The top lid of a robotic pool cleaner opens for the filter basket and lets the pump's jet out. Places are from the hinge axis: ahead, up, and out from the middle.
- It covers an opening about 250 mm wide and 265 long that begins 20 mm ahead of the axis.
- Hinge: 4 mm pins. On each side, shell fins 4 mm thick stand 45.6 and 70.4 out. The shell's tail, just ahead of and below the axis, can serve as a stop.
- Opens 100 degrees; then takes 25 N at its front edge.
- An inner liner is screwed up at 80 out, 62.5 and 152.5 ahead, 19 up. Its duct, 116 mm wide inside, ends under the lid 35 to 265 ahead.
- A latch is screwed up at 21 out, 274 ahead, 31 up.
- 4.7 litres a second leave upward near the rear; no finger may enter.
- Full sun. 30,000 a year.

Full sun and a visible face lead to ASA, injection moulded as a domed plate of 2.5 mm. It is 260 mm wide, so it laps the opening at both sides.

The stop decides the hinge. 25 N at 300 mm is 7.5 N m, and the shell's tail offers a lever of only about 12 mm, which makes some 630 N. Four lugs, 3.2 to 3.7 mm thick, share it between the shell's fins. Each has a flat heel that lands on the tail with about 157 N, or 12 MPa on 3.2 × 4 mm. A rib runs forward from each lug and leads this load into the plate.

The jet leaves by 18 slots of 50 × 3.8 mm, 3,385 mm² in all, so the water rises at 1.4 m/s and no finger passes. Four small holes near the front let air out. Bosses for liner and latch hang from the inside and draw with the core; only the hinge holes need a pin from each side.

CAD program (FreeCAD, mm):

```python
"""Lid. x runs across from the middle, y to the rear, z up; the hinge axis lies at y = 324.5, z = 243."""

import math
import FreeCAD as App
import Part
from FreeCAD import Vector

SIDES = (-1, 1)
DRAFT = 0.6
THIN = 2.5
PLAY = 0.3  # on the diameter, in wet plain bearings
FAR = 500
PILOT_D = 3.1
BOSS_D = 8.4
SMALL_PILOT = 2.3
SMALL_BOSS = 6.2
SKIRT_Z, SIDE_X, SIDE_LEAN = 140, 159, 10
TAIL_Y, TAIL_LEAN, TAIL_CORNER = 332, 8, 52
ROOF = [(-90, 256, 246), (-20, 273, 255), (35, 283, 258), (90, 290.5, 260), (160, 295, 261), (220, 292.5, 260), (270, 281, 254), (305, 266, 245), (345, 243, 228)]
ROOF_FALL = [(0, 0), (40, 0.02), (77, 0.1), (106, 0.35), (121, 0.67), (130, 1), (140, 1.45), (154, 2.3), (172, 3.7)]
HINGE_Y, HINGE_Z, HINGE_X, HINGE_R, LID_OPEN = 324.5, 243, 68, 6, 100
LID = [(0, 23, 700), (130, 33, 16), (130, 304, 28), (0, 309, 700)]
LID_DIMPLES, LID_DIMPLE, LID_AIR_HOLE = (-25.5, -8.5, 8.5, 25.5), (5, 70), 2.5
VENT_Y, VENT_SLOTS, VENT_PITCH, VENT_SLOT = 258, 9, 6.4, (50, 3.8)
LID_LUGS, LUG_T, RIB_Z, HEEL_Z = [(50, 287), (66, 215)], 4, 244, (232, 228)  # x of each lug, y where its rib begins
HINGE_FINS = [LID_LUGS[0][0] - LUG_T - 0.4, LID_LUGS[1][0] + LUG_T + 0.4]
LID_PIN = (4, 32)
LINER_SCREWS, LINER_WELL_Z = [(80, 172), (80, 262)], 262
LATCH_Z = 274
LATCH_SCREW = (21, 50.5)


def tan(angle):
    return math.tan(math.radians(angle))


def both(points):
    """Points of the right side, and their mirror images."""
    return [(side * p[0], *p[1:]) for side in SIDES for p in points]


def whole(half):
    """An outline from its right half, which begins and ends on the middle."""
    return half + [(-p[0], *p[1:]) for p in half[-2:0:-1]]


def corners(width, depth, radius=0, at=(0, 0)):
    return [(at[0] + i * width / 2, at[1] + j * depth / 2, radius) for i, j in ((-1, -1), (1, -1), (1, 1), (-1, 1))]


def outline(points, inset=0, z=0):
    """The closed wire through corners (x, y, radius), moved inward by inset."""
    spots = [Vector(p[0], p[1], z) for p in points]
    sense = math.copysign(1, sum(a.cross(b).z for a, b in zip(spots, spots[1:] + spots[:1])))
    ends = []
    for k, corner in enumerate(spots):
        come, go = (corner - spots[k - 1]).normalize(), (spots[(k + 1) % len(spots)] - corner).normalize()
        turn = math.atan2(come.cross(go).z, come.dot(go)) * sense
        inward = Vector(0, 0, sense).cross(come + go).normalize()
        spot = corner + inward * (inset / math.cos(turn / 2))
        radius = points[k][2] if len(points[k]) > 2 else 0
        radius = radius and max(radius - inset * math.copysign(1, turn), 0.3)
        reach = radius * abs(math.tan(turn / 2))
        middle = spot + inward * math.copysign(radius * (1 / math.cos(turn / 2) - 1), turn)
        ends.append((spot - come * reach, middle, spot + go * reach) if radius else (spot,))
    edges = []
    for end, following in zip(ends, ends[1:] + ends[:1]):
        if len(end) > 1:
            edges.append(Part.Arc(*end).toShape())
        edges.append(Part.LineSegment(end[-1], following[0]).toShape())
    return Part.Wire(edges)


def drafted(points, z0, z1, draft=DRAFT, inset=0):
    """An outline at z0, extruded to z1 and narrowing on the way."""
    if not draft:
        return Part.Face(outline(points, inset, z0)).extrude(Vector(0, 0, z1 - z0))
    return Part.makeLoft([outline(points, inset, z0), outline(points, inset + abs(z1 - z0) * tan(draft), z1)], True, True)


def post(diameter, z0, z1, at=(0, 0), draft=DRAFT):
    """A boss, pin or bore that has its diameter at z0 and narrows toward z1."""
    base, way, height = Vector(at[0], at[1], z0), Vector(0, 0, z1 - z0), abs(z1 - z0)
    if not draft:
        return Part.makeCylinder(diameter / 2, height, base, way)
    return Part.makeCone(diameter / 2, diameter / 2 - height * tan(draft), height, base, way)


def hole(diameter, z0, z1, at=(0, 0)):
    return post(diameter, z0, z1, at, 0)


def pilot(z0, z1, at=(0, 0), diameter=PILOT_D):
    """The hole for a thread-forming screw, with a lead-in at z0."""
    way, r = math.copysign(1, z1 - z0), diameter / 2
    taper = abs(z1 - z0) / 2 * tan(DRAFT)
    return turned([(0, z0), (r + 0.6, z0), (r + taper, z0 + way * 0.6), (r - taper, z1), (0, z1)]).translated(Vector(at[0], at[1], 0))


def turned(points):
    """A section (radius, z) revolved about Z."""
    section = Part.makePolygon([Vector(r, 0, z) for r, z in points + points[:1]])
    return Part.Face(section).revolve(Vector(0, 0, 0), Vector(0, 0, 1), 360)


def across(points, x0, x1):
    """A side profile (y, z) extruded from x0 to x1."""
    return drafted(points, x0, x1, 0).rotated(Vector(0, 0, 0), Vector(1, 1, 1), 120)


def faired(rows, count=16):
    """Rows at even steps of their first number, on natural cubic splines through the given rows."""
    stations = [row[0] for row in rows]
    steps = [b - a for a, b in zip(stations, stations[1:])]

    def fair(column):
        if isinstance(column[0], (tuple, list)):
            return list(zip(*map(fair, zip(*column))))
        rates, bends = [(b - a) / h for a, b, h in zip(column, column[1:], steps)], [0] * len(rows)
        for k in [*range(1, len(steps))] * 30:
            bends[k] = (3 * (rates[k] - rates[k - 1]) - (steps[k - 1] * bends[k - 1] + steps[k] * bends[k + 1]) / 2) / (steps[k - 1] + steps[k])
        values = []
        for i in range(count):
            station = stations[0] + sum(steps) * i / (count - 1)
            k = min(sum(s <= station for s in stations), len(steps)) - 1
            t = (station - stations[k]) / steps[k]
            values.append(column[k] + t * steps[k] * rates[k] - t * (1 - t) * steps[k] ** 2 * ((2 - t) * bends[k] + (1 + t) * bends[k + 1]) / 6)
        return values

    return fair(rows)


def spline(points, parameters):
    curve = Part.BSplineCurve()
    curve.interpolate(Points=points, Parameters=parameters)
    return curve.toShape()


def vault(rows, inset=0, foot=150):
    """A smooth solid along Y under arches that are given by their right halves, made thinner by inset."""
    grid = [[Vector(side * x, y, z) for side, part in ((-1, arch[:0:-1]), (1, arch)) for x, z in part] for y, arch in faired(rows, 2 * len(rows) - 1)]
    steps = [0.0]
    for a, b in zip(grid[0], grid[0][1:]):
        steps.append(steps[-1] + (b - a).Length)
    sections = []
    for k, row in enumerate(grid):
        curve, points = spline(row, steps), []
        for i, point in enumerate(row):
            normal = Vector(0, -1, 0).cross(curve.tangentAt(steps[i]))
            rise = grid[min(k + 1, len(grid) - 1)][i] - grid[max(k - 1, 0)][i]
            points.append(point - normal * (inset * math.hypot(1, normal.dot(rise) / rise.y)))
        left, right = (Vector(p.x, p.y, foot) for p in (points[0], points[-1]))
        sections.append(Part.Wire([spline(points, steps), *Part.makePolygon([points[-1], right, left, points[0]]).Edges]))
    return Part.makeLoft(sections, True, False, False, 8)


def side_x(z):
    return SIDE_X - (z - SKIRT_Z) * tan(SIDE_LEAN)


def tail_y(x, z):
    """The rear of the body at x and z, on a cubic spline around the tail that starts and ends along Y."""
    side, tail = side_x(z), TAIL_Y - (z - SKIRT_Z) * tan(TAIL_LEAN)
    half = [(side, tail - TAIL_CORNER), (side - 11, tail - 17), (side - 48, tail - 4)]
    points = [Vector(px, py, 0) for px, py in half + [(0, tail)] + [(-p[0], p[1]) for p in half[::-1]]]
    steps = [38, 40, 98, 98, 40, 38]
    slopes = [Vector(0, 1, 0), *(Vector(0, 0, 0) for _ in range(5)), Vector(0, -1, 0)]
    for k in [*range(1, len(steps))] * 40:
        a, b = steps[k - 1], steps[k]
        pull = (points[k] - points[k - 1]) * (3 * b / a) + (points[k + 1] - points[k]) * (3 * a / b)
        slopes[k] = (pull - slopes[k - 1] * b - slopes[k + 1] * a) * (0.5 / (a + b))
    # the span from the corner to the middle
    curve = Part.BezierCurve()
    curve.setPoles([points[2], points[2] + slopes[2] * (steps[2] / 3), points[3] - slopes[3] * (steps[2] / 3), points[3]])
    low, high = 0.0, 1.0
    for _ in range(40):
        middle = (low + high) / 2
        if curve.value(middle).x > x:
            low = middle
        else:
            high = middle
    return curve.value(low).y


def roof(inset=0):
    return vault([(y, [(x, top - (top - edge) * fall) for x, fall in ROOF_FALL]) for y, top, edge in ROOF], inset, 60)


def hinge_heel(x):
    """The two ends of the pad on the lid's lug at x that lies on the shell's tail when the lid is open."""
    opening = App.Rotation(Vector(0, 0, 1), LID_OPEN)
    ends = [opening.multVec(Vector(tail_y(x - LUG_T / 2, z) - HINGE_Y, z - HINGE_Z, 0)) for z in HEEL_Z]
    return [(HINGE_Y + end.x, HINGE_Z + end.y) for end in ends]


def lid_lug(x, start):
    """A hinge lug with its heel, and the rib that leads the stop's load into the lid."""
    heel, front, low = hinge_heel(abs(x)), HINGE_Y - 2 * HINGE_R, HINGE_Z - HINGE_R
    eye = [(HINGE_Y - HINGE_R, RIB_Z), (HINGE_Y - HINGE_R, low, HINGE_R - 0.5), (HINGE_Y + 1, low)]
    lug = across([(front, 265), (front, RIB_Z), *eye, *heel, (heel[1][0] + 0.3, 265)], -FAR, FAR)
    rib = across([(start, 295), (max(start + 6, 280), RIB_Z), (front + 1, RIB_Z), (front + 1, 295)], -FAR, FAR)
    lug = drafted(corners(LUG_T - 0.2, 40, at=(x, HINGE_Y)), 266, low - 1).common(lug)
    rib = drafted(corners(2.8, FAR, at=(x, HINGE_Y)), 295, low).common(rib)
    return lug.fuse(rib)


def vent_slots():
    width, depth = VENT_SLOT
    places = [(side * (width / 2 + 2), VENT_Y + (k - (VENT_SLOTS - 1) / 2) * VENT_PITCH) for side in SIDES for k in range(VENT_SLOTS)]
    return [drafted(corners(width, depth, 1.5, at), 255, 300, 0) for at in places]


end = max(hinge_heel(x)[1][0] for x, _ in LID_LUGS) + 0.5
lid = drafted(whole(LID), 262, 300, 1).fuse(drafted(whole(LID), 262, 230, 1)).removeSplitter()
lid = lid.fuse(drafted(corners(2 * HINGE_X, 50, at=(0, end - 25)), 235, 280, 0)).removeSplitter()
lid = lid.common(roof())
fin_slots = [drafted(corners(LUG_T + 1.2, 40, 1, (side * HINGE_FINS[0], HINGE_Y + 21)), 235, 280, 0) for side in SIDES]
lid = lid.cut([roof(THIN), *vent_slots(), *fin_slots, *(hole(LID_AIR_HOLE, 270, 300, (x, LID_DIMPLE[1])) for x in LID_DIMPLES)])
dimple_floor = roof(0.6)
lid = lid.cut([hole(LID_DIMPLE[0], 270, 300, (x, LID_DIMPLE[1])).cut(dimple_floor) for x in LID_DIMPLES])

hanging = [lid_lug(*at) for at in both(LID_LUGS)]
hanging += [post(BOSS_D - 0.6, LINER_WELL_Z, 300, at, -DRAFT) for at in both(LINER_SCREWS)]
hanging += [post(SMALL_BOSS, LATCH_Z, 300, at, -DRAFT) for at in both([LATCH_SCREW])]
ceiling = roof(1)
lid = lid.multiFuse([shape.common(ceiling) for shape in hanging]).removeSplitter()

pilot_end = roof(THIN - 0.3)
lid = lid.cut([pilot(LINER_WELL_Z, 292, at).common(pilot_end) for at in both(LINER_SCREWS)])
lid = lid.cut([pilot(LATCH_Z, LATCH_Z + 8.5, at, SMALL_PILOT) for at in both([LATCH_SCREW])])
lid = lid.cut(Part.makeCylinder((LID_PIN[0] + PLAY) / 2, 2 * HINGE_X + 2, Vector(-HINGE_X - 1, HINGE_Y, HINGE_Z), Vector(1, 0, 0)))

result = lid.removeSplitter()
Part.show(result)
```
